- The part ties four motors to the battery and cameras of a small quadcopter. Air for the rotors passes it, so it should block little.
- Datum: centre of the craft, nose towards -y.
- Motors at (±30.05, ±30.05). Each is clamped by two M2 screws 9 mm apart, on a line 17 degrees from x (mirrored from corner to corner), round a 3.8 mm spigot.
- Transmitter: four M2 on a 16 mm square.
- Camera stand, 28 mm wide: M2 at (±11.4, -26) and (0, -18.03). The camera's 1.2 mm cable rises at the middle of the front edge, where the level camera rests against the plate at y = -30.
- Aerial holder: M2 at (0, 24.6) and (0, 28.3), foot 7 mm wide.
- Receiver, 15 x 10.5 mm, taped to the transmitter's side of the plate, its middle at (10.2, 16.8). Battery pad, 11 mm wide and 32 mm long, stuck to the other side, its middle at (0, 6.5).
- Battery strap, 10 x 1 mm, passes through at x = ±11.
- Load: 2 N of thrust at each motor, a 55 g battery near the middle and a 27 g action camera at the nose.
- 2,000 a year, at low cost.

Thrust at the corners and payload between them make this a bending part. Carbon laminate would be lighter, but 2 mm aluminium 7075 costs less and is stiff enough. It is drilled and routed from sheet, then anodised.

To leave the air free, it is an X of 8 mm arms with 14 mm round ends. The worst section is at a transmitter hole, 31 mm from the motor, with about 5 mm of width left: 2 x 31 / (5 x 2² / 6) = 19 MPa, far below the alloy's strength.

A 4 mm rail on each side ties the front arm to the rear one. The opening inside each rail also passes the strap. Each motor has a 4 mm hole for its spigot.

The nose is 28 mm wide for the camera stand. A notch 3 mm wide and 2 mm deep lets the cable rise while the camera rests on both sides of it.

The model, in CadQuery:

```python
"""Top plate."""

from math import atan2, cos, degrees, hypot, radians, sin, sqrt
import cadquery as cq

WHEELBASE = 85
HALF = WHEELBASE / 2 / sqrt(2)  # from the middle to a rotor axis, along x and along y
CORNERS = [(-1, -1), (1, -1), (1, 1), (-1, 1)]  # rotors 1 to 4
ROTOR_AXES = [(sx * HALF, sy * HALF) for sx, sy in CORNERS]
PLATE_T = 2
M2_CLEAR = 2.2
STRUT_ANGLE = 62  # sets how the motors are turned; less 45, it is their screws' 17 degrees from x
STACK_PITCH = 25.5  # of the flight board's four screws, set as a diamond; the camera stand's rear screw is in line with one of them
STACK_R = STACK_PITCH / sqrt(2)
MOTOR_PCD = 9  # four M2 on a 9 mm circle
ARM_W, ARM_END_R, PLATE_FILLET, PLATE_HOLE = 8, 7, 1.3, 4
NOSE_W, NOSE_Y = 28, -30
CABLE_NOTCH_W, CABLE_NOTCH_DEEP = 3, 2  # in the nose: the camera's cable rises in it when the socket stops on either side
RAIL_IN, RAIL_OUT = 16.3, 20.3  # a rail on each side ties the front arm to the rear one
WINDOW = [(4.5, -11), (9.5, -16), (9.5, -21)]  # right half of the opening behind the nose
EAR_R = 3.6
EAR_SCREW, NOSE_SCREWS = (0, -STACK_R), [(-11.4, -26), (11.4, -26)]
TAIL_W, TAIL_Y, TIP_W, TIP_Y = 18, 22.5, 7, 34
STRAP_X, STRAP_W, STRAP_T, STRAP_PLAY = 11, 10, 1, 0.5
VTX_PITCH = 16
HOLDER_SCREWS = [(0, 24.6), (0, 28.3)]


def polar(length, angle):
    return length * cos(radians(angle)), length * sin(radians(angle))


def lead_angle(sx, sy):
    """The way from a rotor axis in which the motor's leads leave."""
    x, y = polar(1, STRUT_ANGLE + 180)
    return degrees(atan2(sy * y, sx * x))


def spacer_angle(sx, sy):
    """The way to the pair of a motor's holes that lies nearer to the line of the plate's arm."""
    return lead_angle(sx, sy) - 45 * sx * sy


def motor_holes(turn):
    """One pair of holes of each motor."""
    return [(sx * HALF + x, sy * HALF + y) for sx, sy in CORNERS for side in (1, -1) for x, y in [polar(side * MOTOR_PCD / 2, spacer_angle(sx, sy) + turn)]]


def plate_outline():
    slant = ARM_W / sqrt(2)  # from an arm's middle line to its edge, along x or y
    right = [
        (NOSE_W / 2, NOSE_Y),
        (NOSE_W / 2, -NOSE_W / 2 - slant),
        (HALF - slant / 2, -HALF - slant / 2),
        (HALF + slant / 2, -HALF + slant / 2),
        (RAIL_OUT, slant - RAIL_OUT),
        (RAIL_OUT, RAIL_OUT - slant),
        (HALF + slant / 2, HALF - slant / 2),
        (HALF - slant / 2, HALF + slant / 2),
        (TAIL_W / 2, TAIL_W / 2 + slant),
        (TAIL_W / 2, TAIL_Y),
        (TIP_W / 2, TAIL_Y),
        (TIP_W / 2, TIP_Y),
    ]
    arm_ends = cq.Workplane("XY").polarArray(WHEELBASE / 2, 45, 360, 4).circle(ARM_END_R).extrude(PLATE_T)
    notch = cq.Workplane("XY").center(0, NOSE_Y).slot2D(2 * CABLE_NOTCH_DEEP, CABLE_NOTCH_W, 90).extrude(PLATE_T)
    return (
        cq.Workplane("XY")
        .polyline(right + [(-x, y) for x, y in right[::-1]])
        .close()
        .extrude(PLATE_T)
        .union(arm_ends)
        .edges("|Z")
        .filter(lambda e: hypot(e.Center().x, e.Center().y) < WHEELBASE / 2)
        .fillet(PLATE_FILLET)
        .cut(notch)
    )


def plate_window():
    ear_y, front_y = EAR_SCREW[1], WINDOW[-1][1]
    return (
        cq.Workplane("XY")
        .moveTo(-EAR_R, front_y)
        .lineTo(-EAR_R, ear_y)
        .threePointArc((0, ear_y + EAR_R), (EAR_R, ear_y))
        .lineTo(EAR_R, front_y)
        .polyline(WINDOW[::-1] + [(-x, y) for x, y in WINDOW], includeCurrent=True)
        .close()
        .extrude(PLATE_T)
        .edges("|Z")
        .filter(lambda e: abs(e.Center().y - ear_y) > 0.1)
        .fillet(0.9)
    )


def strap_window():
    """The right one, between the arms and the rail."""
    inner, ends = STRAP_X - STRAP_T / 2 - STRAP_PLAY, (STRAP_W / 2 + 2 * STRAP_PLAY, RAIL_IN - ARM_W / sqrt(2))
    return (
        cq.Workplane("XY")
        .polyline([(inner, -ends[0]), (RAIL_IN, -ends[1]), (RAIL_IN, ends[1]), (inner, ends[0])])
        .close()
        .extrude(PLATE_T)
        .edges("|Z")
        .fillet(PLATE_FILLET)
    )


VTX_SCREWS = [(sx * VTX_PITCH / 2, sy * VTX_PITCH / 2) for sx, sy in CORNERS]
MOTOR_SCREWS = motor_holes(0)
PLATE_SCREWS = MOTOR_SCREWS + [EAR_SCREW] + NOSE_SCREWS + VTX_SCREWS + HOLDER_SCREWS

outline, window, side_window = plate_outline(), plate_window(), strap_window()
plate = (
    outline.cut(window)
    .cut(side_window)
    .cut(side_window.rotate((0, 0, 0), (0, 0, 1), 180))
    .faces(">Z")
    .workplane(origin=(0, 0, 0))
    .pushPoints(ROTOR_AXES)
    .hole(PLATE_HOLE)
    .pushPoints(PLATE_SCREWS)
    .hole(M2_CLEAR)
)

result = plate
```
